Between the stand and barrel of a hand pump lies a single flat piece that seals their joint and also closes the suction port. Measured from the port's axis, it lies in a 93 mm recess, and a ring of 76.2 mm bore and 92.5 mm outside diameter presses on it with 8.4 kN. The port is 32 mm across, with a seat out to 42 mm and a sand gutter from there to 74 mm; a land 40 mm wide crosses the gutter at the back. A 38 mm iron weight, held by a central 1/4 inch screw, has its straight back 16 mm behind the axis and two pegs 42 mm apart. The closing part must be free to swing up 31 degrees, opens on every stroke and is always wet, and 4,000 pieces are needed a year.

One piece can seal and swing only if it is soft and bends without cracking, so I use leather 4 mm thick. It swells when wet and beds down on a faced seat. A steel-rule die cuts the whole outline at once.

The disc is 92 mm across, which leaves 0.5 mm all round in the recess. A horseshoe cut frees a flap of 23 mm radius, 2 mm more than the seat. The cut's outer radius is 38 mm, so the ring left outside it is 8 mm wide and lies under the pressing face.

The uncut part at the back is the hinge. It is 40 mm wide, as wide as the land below, and passes between the pegs with 1 mm on each side. The central hole is 6.5 mm, close round the screw.

CAD program (FreeCAD, mm):

```python
"""Flap leather."""

import math

import FreeCAD as App
import Part
from FreeCAD import Vector

SCREW_HOLE = 6.5
RECESS_D = 93
LEATHER = 4
GASKET_D = RECESS_D - 1
FLAP_R = 23
RING_R = 38
HINGE_W = 40


def horseshoe(inner, outer, corner):
    """A ring, broken where the flap's hinge lies."""
    x = HINGE_W / 2
    y_inner = math.sqrt(inner**2 - x**2)
    y_outer = math.sqrt(outer**2 - x**2)
    a = Vector(x, y_outer, 0)
    b = Vector(-x, y_outer, 0)
    c = Vector(-x, y_inner, 0)
    d = Vector(x, y_inner, 0)
    outline = Part.Wire([
        Part.Arc(a, Vector(0, -outer, 0), b).toShape(),
        Part.LineSegment(b, c).toShape(),
        Part.Arc(c, Vector(0, -inner, 0), d).toShape(),
        Part.LineSegment(d, a).toShape(),
    ])
    solid = Part.Face(outline).extrude(Vector(0, 0, LEATHER))
    upright = [e for e in solid.Edges if e.BoundBox.ZLength > LEATHER / 2]
    return solid.makeFillet(corner, upright)


def flap_cut():
    """The horseshoe that frees the flap from its ring."""
    return horseshoe(FLAP_R, RING_R, 3)


flap = (
    Part.makeCylinder(GASKET_D / 2, LEATHER)
    .cut(Part.makeCylinder(SCREW_HOLE / 2, LEATHER))
    .cut(flap_cut())
)

result = flap
Part.show(result)
```
